- Job: one of eight small bearing points that carry a slowly turning bronze ring gear endways in an aluminium gear case.
- Case: floor 9 mm thick, with a through hole reamed to 3.975 mm at 168.5 mm from the ring's axis. Another plate lies flat against the floor's back.
- Ring: its plain back face runs 1.0 mm above the floor, out to the tooth roots at radius 172. It must run free, with a few hundredths of play.
- The ring has a gap of about 85°, so its ends pass over each pad.
- Load: up to 200 N on one pad, at 18 mm/s, greased.
- Put in from the ring's side.
- 800 a year.

The pad has to set a height of 1 mm within hundredths and stay put, so I make it a headed pin, turned from C45. The shank is ground to 4 mm, which gives 0.025 mm of interference in the hole. It is 8.5 mm long, not the floor's full 9 mm: with ±0.2 mm on both shank and floor, a flush one could stand up to 0.4 mm proud and lift the plate behind. The shorter shank stays at least 0.1 mm below the back.

The head is 0.97 mm high, which leaves the ring 0.03. Its top is faced to within 0.02, since eight pads must share one plane. At 6.5 mm across, the head reaches radius 171.75, just inside the tooth roots.

A square rim would catch the ring's ends as the gap comes round. I slope it by 0.4 mm in height over 0.8 in width. The flat that remains is 4.9 mm across, so 200 N gives 200/18.9 = 11 MPa, which greased bronze on steel stands at this speed.

CAD program (OpenSCAD, mm):

```openscad
// Thrust pad.

$fn = 96;

LEAD = 0.4;  // lead-in of seats and shafts
SNUG = 0.03;  // clearance of a close running fit
FLOOR_Z = -33;
GEAR_Z = -32;
PAD_HEAD = [6.5, GEAR_Z - FLOOR_Z - SNUG];
PAD_STEM = [4, 8.5];  // ends 0.5 short of the floor's back, so that it never lifts the plate behind

r = PAD_STEM[0] / 2;
length = PAD_STEM[1];
rim = PAD_HEAD[0] / 2;
top = PAD_HEAD[1];

// The half section (radius, z) revolved about z.
rotate_extrude()
    polygon([
        [0, -length],
        [r - LEAD, -length],
        [r, LEAD - length],
        [r, 0],
        [rim, 0],
        [rim, top - LEAD],
        [rim - 2 * LEAD, top],
        [0, top]
    ]);
```
